- Lifting work surface on which a food tray stands while film is drawn over it; opens backward for threading.
- Datum: hinge axis, forward and up, in mm; widths from the machine's middle.
- Side walls: outer faces at 236. Pivot bushes, 6 mm across, leave a 2 mm space for the piece, starting 1.5 outside each wall.
- Closed, it rests on the walls' top edges, 6.5 above the axis. These rise steeply from 172 forward.
- Behind the axis, slots in the walls pass anything between radius 5.5 and 10.5.
- Two plastic catches bolt to its front, on an upright face at 169 forward: M4 screws at 200 and 217.5 each side, 15 up.
- They hold a 19 mm roller with its axis at 187 forward, 15.5 up.
- 50 N from a leaning hand; a pull of about 25 N at the front opens it.
- Wiped wet, touches food packs. 2,000 a year.

A flat 1 mm sheet of this depth, spanning 470 mm, would see about 204 MPa under 50 N, right at the yield of stainless 304. So the front edge is folded up into a lip 16 mm high. Even alone, that lip carries the load at 138 MPa. It is also the upright face that the catches need, and its top turns 7 mm forward, ending about 4 mm short of the roller.

The sides fold down 15 mm outside the walls and hold the 6.2 mm pivot eyes. The rear edge is turned down too. Lip and rear fold are only 446 mm wide, so they pass between the walls; at the rear corners just the flat top crosses them, and it swings through their slots.

Relief cuts at the rear free the bends from each other. The skirts' lower corners are rounded, 9 mm at the front, where hands go. It is laser cut, folded lip first, and brushed.

The model, in CadQuery:

```python
"""Table."""

import cadquery as cq

T = 1  # sheet; it is bent at an inside radius of T
M4 = 4.5
INNER = 235  # from the middle to a side's inner face
OUTER = INNER + T
TABLE_REAR, TABLE_FRONT, TABLE_TOP, TABLE_SKIRT = -6, 167, 7.5, 15
BUSH_L = 3.5
BUSH_STEP = 1.5
EYE = 6.2
EYE_OFF = (BUSH_STEP + BUSH_L - T) / 2  # from a side to the sheet that turns on the bush
TABLE_HALF = OUTER + EYE_OFF + T
LIP_HALF, LIP_TOP, LIP_W = 223, 23.5, 7
LIP_FACE = TABLE_FRONT + 2 * T
LIP_SCREWS, LIP_SCREW_Z = (200, 217.5), 15
SIDES = (-1, 1)  # the operator's right and left

# top with a skirt down each side
skirt_z = TABLE_TOP - TABLE_SKIRT
channel = (
    cq.Workplane("XZ")
    .workplane(offset=-TABLE_FRONT)
    .moveTo(-TABLE_HALF, skirt_z)
    .lineTo(-TABLE_HALF, TABLE_TOP - 2 * T)
    .tangentArcPoint((2 * T, 2 * T))
    .lineTo(TABLE_HALF - 2 * T, TABLE_TOP)
    .tangentArcPoint((2 * T, -2 * T))
    .lineTo(TABLE_HALF, skirt_z)
    .lineTo(TABLE_HALF - T, skirt_z)
    .lineTo(TABLE_HALF - T, TABLE_TOP - 2 * T)
    .tangentArcPoint((-T, T))
    .lineTo(-TABLE_HALF + 2 * T, TABLE_TOP - T)
    .tangentArcPoint((-T, -T))
    .lineTo(-TABLE_HALF + T, skirt_z)
    .close()
    .extrude(TABLE_FRONT - TABLE_REAR)
)
channel = channel.faces("<Z").edges(">Y").fillet(9)
channel = channel.faces("<Z").edges("<Y").fillet(3)
relief = cq.Workplane("XY", origin=(0, TABLE_REAR, TABLE_TOP - T / 2)).box(2 * LIP_HALF + 3, 6, 2 * T)
channel = channel.cut(relief)  # bend relief

# rear skirt, top and front lip
lip_back = LIP_FACE - T
lip_end = lip_back + LIP_W
lip = (
    cq.Workplane("YZ")
    .moveTo(TABLE_REAR, 0)
    .lineTo(TABLE_REAR, TABLE_TOP - 2 * T)
    .tangentArcPoint((2 * T, 2 * T))
    .lineTo(lip_back - T, TABLE_TOP)
    .tangentArcPoint((T, T))
    .lineTo(lip_back, LIP_TOP - 2 * T)
    .tangentArcPoint((2 * T, 2 * T))
    .lineTo(lip_end, LIP_TOP)
    .lineTo(lip_end, LIP_TOP - T)
    .lineTo(LIP_FACE + T, LIP_TOP - T)
    .tangentArcPoint((-T, -T))
    .lineTo(LIP_FACE, TABLE_TOP + T)
    .tangentArcPoint((-2 * T, -2 * T))
    .lineTo(TABLE_REAR + 2 * T, TABLE_TOP - T)
    .tangentArcPoint((-T, -T))
    .lineTo(TABLE_REAR + T, 0)
    .close()
    .extrude(LIP_HALF, both=True)
    .edges("|Y and <Z")
    .fillet(3)
)

eyes = cq.Workplane("YZ").circle(EYE / 2).extrude(2 * INNER, both=True)
screws = (
    cq.Workplane("XZ", origin=(0, LIP_FACE + T, 0))
    .pushPoints([(s * x, LIP_SCREW_Z) for s in SIDES for x in LIP_SCREWS])
    .circle(M4 / 2)
    .extrude(3 * T)
)

result = channel.union(lip).cut(eyes).cut(screws)
```
